This is the fixed part of a small drone motor, holding the coils and the shaft's bearings on a 4 mm thick arm that has a round pad 31 mm wide, slots for the standard 16 x 19 mm M3 cross and an 8.4 mm centre hole. With heights from the arm's top, the stator (11 mm bore, 22 mm outside) must sit from 7 to 14 mm with wires hanging down to 4.8 mm, two 4 x 9 x 4 mm bearings carry a shaft whose collar rests on the upper one at 15 mm, and the spinning rotor's lower edge, 26 to 28 mm across, runs at 5.5 mm. Three leads, 1.6 mm thick and 1.7 mm apart, leave sideways at the bottom through a rubber cuff, 6.4 mm wide and 3 mm high, which is glued into this part 11 to 14.5 mm from the axis, thrust reaches 11 N and torque 0.12 N m, the coils need air, and 80 are made a year.

Stator and bearings must share one axis, so I turn tube and foot as one piece of aluminium 7075 and mill the foot afterwards.

The tube is 10.96 mm outside, which leaves 0.04 mm on the diameter for glue in the stator. A 12.6 mm neck sets the stator's height at 7 mm. Peak torque loads the glue with 0.12 / 0.00548 = 22 N over 241 mm², under 0.1 MPa.

The bearings go in from both ends against a land with an 8 mm bore, as far apart as the height allows: 11 mm between centres. Each shoulder is undercut so that the ring lies flat. The wall round the upper seat is about 1 mm.

The foot is 26 mm wide and 4 mm thick, tapped M3 in four places. It stays 0.8 mm below the wires and 1.5 mm below the rotor. One notch lets the leads out and is mostly filled by their cuff, and three more let air in. All four are 6.4 mm wide. Their upper and lower edges are broken 0.3 mm to spare the insulation. The upright edges at the rim stay sharp, and there the cuff keeps the leads off the metal.

CAD program (CadQuery, mm):

```python
"""Motor base."""

from math import cos, pi, sin
import cadquery as cq

M3 = 3
FOOT_RADII = (8, 9.5)  # the standard 16 x 19 M3 motor foot
BASE_D, BASE_H, BASE_CHAMFER = 26, 4, 0.3
NECK_D, TUBE_TOP, LAND_D = 12.6, 15, 8
NOTCH_W, NOTCH_R, NOTCH_BLEND = 6.4, 7, 2.5
BEARING_D = 9
BEARING_W = 4
HOUSING_D = BEARING_D - 0.01  # N7, with retaining compound
UNDERCUT_W, UNDERCUT = 0.5, 0.15  # at each bearing shoulder, so that the ring lies flat on it
STATOR_BORE = 11
STATOR_Z = 7
GLUE = 0.04  # on a diameter
FOOT_HOLES = [(FOOT_RADII[k % 2] * cos(pi / 4 + k * pi / 2), FOOT_RADII[k % 2] * sin(pi / 4 + k * pi / 2)) for k in range(4)]


def turned(profile):
    """A half section of (radius, z) points, revolved about z."""
    return cq.Workplane("XZ").polyline(profile).close().revolve(360, (0, 0, 0), (0, 1, 0))


def base_outside():
    c, tube = BASE_CHAMFER, (STATOR_BORE - GLUE) / 2
    return [(BASE_D / 2 - c, 0), (BASE_D / 2, c), (BASE_D / 2, BASE_H - c), (BASE_D / 2 - c, BASE_H), (NECK_D / 2, BASE_H),
            (NECK_D / 2, STATOR_Z), (tube, STATOR_Z), (tube, TUBE_TOP - c), (tube - c, TUBE_TOP)]


def base_notch():
    """The room of one notch, with both of its edges broken."""
    c, x = BASE_CHAMFER, NOTCH_R + BASE_D / 4
    outline = cq.Sketch().rect(BASE_D / 2, NOTCH_W).vertices().fillet(NOTCH_BLEND)
    notch = cq.Workplane("XY", origin=(x, 0, c)).placeSketch(outline).extrude(BASE_H - 2 * c)
    flare = cq.Workplane("XY", origin=(x, 0, BASE_H - c)).placeSketch(outline).extrude(c, taper=-45)
    return notch.union(flare).union(flare.mirror("XY", (0, 0, BASE_H / 2)))


c, seat, land = BASE_CHAMFER, HOUSING_D / 2, LAND_D / 2
relief = seat + UNDERCUT
upper = TUBE_TOP - BEARING_W
bore = [(seat + c, TUBE_TOP), (seat, TUBE_TOP - c),
        (seat, upper + UNDERCUT_W), (relief, upper + UNDERCUT_W), (relief, upper), (land, upper),
        (land, BEARING_W), (relief, BEARING_W), (relief, BEARING_W - UNDERCUT_W), (seat, BEARING_W - UNDERCUT_W),
        (seat, c), (seat + c, 0)]
base = turned(base_outside() + bore)
base = base.cut(cq.Workplane("XY").pushPoints(FOOT_HOLES).circle(M3 / 2).extrude(BASE_H))

notch = base_notch()
for k in range(4):  # cooling notches; the leads leave by the one at +x
    base = base.cut(notch.rotate((0, 0, 0), (0, 0, 1), 90 * k))

result = base
```
